Four legs hold a survey hexacopter above its skids, so we need 1,200 legs a year. Each leans 20 degrees outward.

Take the deck's underside as the datum. The skid's axis lies 220 mm below it. At the top the leg stands on a seat in a socket, 5 mm along the leg from the deck. At the bottom it stands on a seat in a fitting, 7 mm along the leg from the skid's axis. Both take a 16 mm round leg, 23 mm deep, and both have an M2.5 cross bolt 14 mm from the seat. The bolts are parallel and lie in the plane of the lean.

A bad touchdown can put the aircraft's whole 59 N on one leg. It should spring back straight, be light, and be cheap to replace. The workshop can't cut carbon laminate.

The seats set the length: 220 / cos 20° is 234 mm, less 5 and 7 mm, which leaves 222 mm.

The worst section is the upper bolt hole, because the hole lies in the plane of bending and takes away the most stressed wall. The foot is 73.5 mm to the side of it, so 59 N gives 4.3 N m. With a 1 mm wall and the hole deducted, I is about 1,030 mm4, and the stress is 4,340 x 8 / 1,030 = 34 MPa. Even three times that at the hole's edge stays well under the 240 MPa yield of 6061-T6.

So the leg is plain drawn tube, sawn square, because both ends stand on flat seats. One jig drills a 2.7 mm hole through both walls, 14 mm from each end. The leg is the same either way up, so it can't be fitted wrongly.

The model, in build123d:

```python
"""Leg tube. z runs down the leg from its upper seat, which is 5 mm along the leg from the deck's underside."""

from build123d import *

M25_CLEAR = 2.7
LEG_D = 16
LEG_LENGTH = 222
TUBE_WALL = 1
LEG_HOLE = 14  # cross bolts, from each end of the tube


def ring(outside, inside, length, z=0):
    with BuildPart() as part:
        with BuildSketch(Plane.XY.offset(z)):
            Circle(outside / 2)
            Circle(inside / 2, mode=Mode.SUBTRACT)
        extrude(amount=length)
    return part.part


with BuildPart() as tube:
    add(ring(LEG_D, LEG_D - 2 * TUBE_WALL, LEG_LENGTH))
    with Locations(*[Pos(0, 0, z) * Rot(0, 90, 0) for z in (LEG_HOLE, LEG_LENGTH - LEG_HOLE)]):
        Hole(M25_CLEAR / 2)

result = tube.part
```
